A small electric motor drives the first stage of a track gearbox through this gear, at 9,000 rpm and up to 0.075 N m. It sits on a plain 3.175 mm shaft that ends 13 mm from the motor's face, of which the first 4.5 mm is taken by a boss, and it meshes at 30 mm centres with a 60-tooth steel wheel of module 0.8, 20 degrees, profile shift -0.3, whose 6 mm face begins 6.26 mm from the motor's face. The ratio is 4:1, the gears run in lithium grease, and the motor must enter through a 15 mm hole with this gear already on its shaft; 20 are needed a year.

The ratio sets 15 teeth, and the 30 mm centres call for a shift of +0.3 to match the wheel. That shift also avoids undercut, which an unshifted 15-tooth gear would have.

The tip diameter is 0.8 x (15 + 2 + 0.6) = 14.08 mm, so the gear passes the 15 mm hole with 0.46 mm all round. At 7.4 mm wide it fits the free shaft and overlaps the wheel's face on both sides.

The tooth force is only 0.075 / 0.006 = 12.5 N, so brass is strong enough, and it turns and hobs easily. The blank is turned and reamed in one chucking, which keeps bore and outside concentric, then hobbed. The bore is 3.145 mm: a 0.03 mm press fit drives the gear without a set screw, for which there is little room.

The model, in FreeCAD:

```python
"""Motor pinion. z = 0 is its end towards the motor, which is pressed on to 5.56 mm from the motor's face."""

import math
import FreeCAD as App
import Part
from FreeCAD import Vector

EDGE = 0.3  # lead-in of the bore; the outside's edges are broken by 0.2
MODULE = 0.8
PINION_TEETH = 15
SHIFT = 0.3
BACKLASH = 0.05
MOTOR_PINION_W = 7.4


def tip_d(module, teeth, shift=0):
    return module * (teeth + 2 + 2 * shift)


PINION_D = tip_d(MODULE, PINION_TEETH, SHIFT)
BORE_D = 3.145


def section(outside, bore):
    """Half the section of a turned piece, on the -x side, where the seam falls in a tooth space."""
    points = [Vector(-r, 0, z) for r, z in bore + outside[::-1]]
    return Part.Face(Part.makePolygon(points + points[:1]))


def teeth(module, count, shift=0, backlash=BACKLASH):
    """A 20 degree involute wheel with a tooth on +x."""
    pressure, pitch_r = math.radians(20), module * count / 2
    base = pitch_r * math.cos(pressure)
    root, tip = pitch_r - module * (1.25 - shift), pitch_r + module * (1 + shift)

    def involute(angle):
        return math.tan(angle) - angle

    def half(r):
        thickness = module * (math.pi / 2 + 2 * shift * math.tan(pressure)) - backlash
        return thickness / (2 * pitch_r) + involute(pressure) - involute(math.acos(min(base / r, 1)))

    def point(r, angle):
        return Vector(r * math.cos(angle), r * math.sin(angle), 0)

    radii, step = (root, (root + tip) / 2, tip), math.tau / count
    edges = []
    for k in range(count):
        rise = [point(r, k * step - half(r)) for r in radii]
        fall = [point(r, k * step + half(r)) for r in reversed(radii)]
        arcs = [
            rise,
            (rise[2], point(tip, k * step), fall[0]),
            fall,
            (fall[2], point(root, (k + 0.5) * step), point(root, (k + 1) * step - half(root))),
        ]
        edges += [Part.Arc(*arc).toShape() for arc in arcs]
    return Part.Face(Part.Wire(edges))


# The outside's 45 degree chamfers run on to 1 mm beyond the tips of the teeth
tip_r, bore_r = PINION_D / 2, BORE_D / 2
outside = [
    (tip_r - 0.2, 0),
    (tip_r + 1, 1.2),
    (tip_r + 1, MOTOR_PINION_W - 1.2),
    (tip_r - 0.2, MOTOR_PINION_W),
]
bore = [
    (bore_r + EDGE, 0),
    (bore_r, EDGE),
    (bore_r, MOTOR_PINION_W - EDGE),
    (bore_r + EDGE, MOTOR_PINION_W),
]
blank = section(outside, bore).revolve(Vector(0, 0, 0), Vector(0, 0, 1), 360)
wheel = teeth(MODULE, PINION_TEETH, SHIFT).extrude(Vector(0, 0, MOTOR_PINION_W))
pinion = wheel.common(blank)

result = pinion
Part.show(result)
```
